Two of these pins in each fixture, 40 a year, reach up through a workpiece and draw a loose plate down on it with up to 362 N each. With the pin raised, and heights in mm from its lower end, it stands in an 8 mm seat, 1 deep, on a lifting plate with an M4 screw from below that enters it by 10; it slides in a bronze bush of 8 mm bore from 6.5 to 34.5, with a seal at the top, and passes the workpiece's 8 mm hole from 64.5 to 65.5. The loose plate, 5 thick, is dropped over the raised pin through a 7.5 mm eye and slid along a 4.7 mm slot, and a full stroke of 20 down must take the pin below 64.5 when the fixture is empty; coolant and chips surround it.

The pin slides in bronze and catches a plate in every cycle, so it is 42CrMo4, turned, hardened, ground and nickel-plated.

The shank is ground to 7.92 mm; plating and the pressed bush take up about half of that play. It is 64 mm long. Raised, it ends 0.5 mm under the workpiece. Lowered by 20 mm, it still stands 9.5 mm above the bush, so the seal always runs on the full diameter.

A 4.5 mm stem fits the slot with 0.2 mm of play and carries 362 / 15.9 = 23 MPa. The head is 6.5 mm across, which passes the eye and the workpiece's hole and overlaps the slot by 0.9 mm on each side.

The total length is 82.5 mm. The raised head leaves 8 mm above the plate for sliding it in, and at full stroke its top lies at 62.5, 2 mm below the limit. The M4 thread is 12 mm deep.

The model, in FreeCAD:

```python
"""Thick pull pin."""

import math
import FreeCAD as App
import Part
from FreeCAD import Vector

PITCH = {3: 0.5, 4: 0.7, 5: 0.8, 6: 1.0, 8: 1.25, 10: 1.5}
DRILL_RUN = 3  # pitches of drilled hole under a blind thread
POINT = math.tan(math.radians(31))  # a 118 degree drill point, per mm of radius
LEAD = 0.5
PIN_D = 8
PIN_L = 82.5
PIN_HEAD_H = 4
PIN_PLAY = 0.08  # ground so much under; the nickel and the pressed bush take half of it
THICK_STEM = 4.5
THICK_HEAD = 6.5
THICK_ROOT_R = 0.5
PIN_SHANK_L = 64
PIN_M = 4
PIN_THREAD = 12


def spun(profile):
    """A turned body from its half section, as (radius, z)."""
    points = [Vector(x, 0, z) for x, z in profile]
    face = Part.Face(Part.makePolygon(points + points[:1]))
    return face.revolve(Vector(0, 0, 0), Vector(0, 0, 1), 360)


def core(m):
    return round(m - PITCH[m], 1)


def tapped(m, thread, depth=None):
    """The tool for a tapped hole that goes up from the origin."""
    depth = depth or thread + DRILL_RUN * PITCH[m]
    return spun([(0, 0), (m / 2, 0), (m / 2, thread), (core(m) / 2, thread), (core(m) / 2, depth), (0, depth + core(m) / 2 * POINT)])


stem = THICK_STEM
head = THICK_HEAD
root = THICK_ROOT_R

r, neck = (PIN_D - PIN_PLAY) / 2, PIN_L - PIN_HEAD_H
pin = spun([(0, 0), (r - LEAD, 0), (r, LEAD), (r, PIN_SHANK_L - LEAD), (r - LEAD, PIN_SHANK_L), (stem / 2, PIN_SHANK_L), (stem / 2, neck),
            (head / 2, neck), (head / 2, PIN_L - LEAD), (head / 2 - LEAD, PIN_L), (0, PIN_L)])
root_edges = [e for e in pin.Edges
              if isinstance(e.Curve, Part.Circle)
              and abs(e.Curve.Center.z - PIN_SHANK_L) < 1e-4
              and abs(e.Curve.Radius - stem / 2) < 1e-4]
pin = pin.makeFillet(root, root_edges)
pin = pin.cut(tapped(PIN_M, PIN_THREAD))

result = pin
Part.show(result)
```
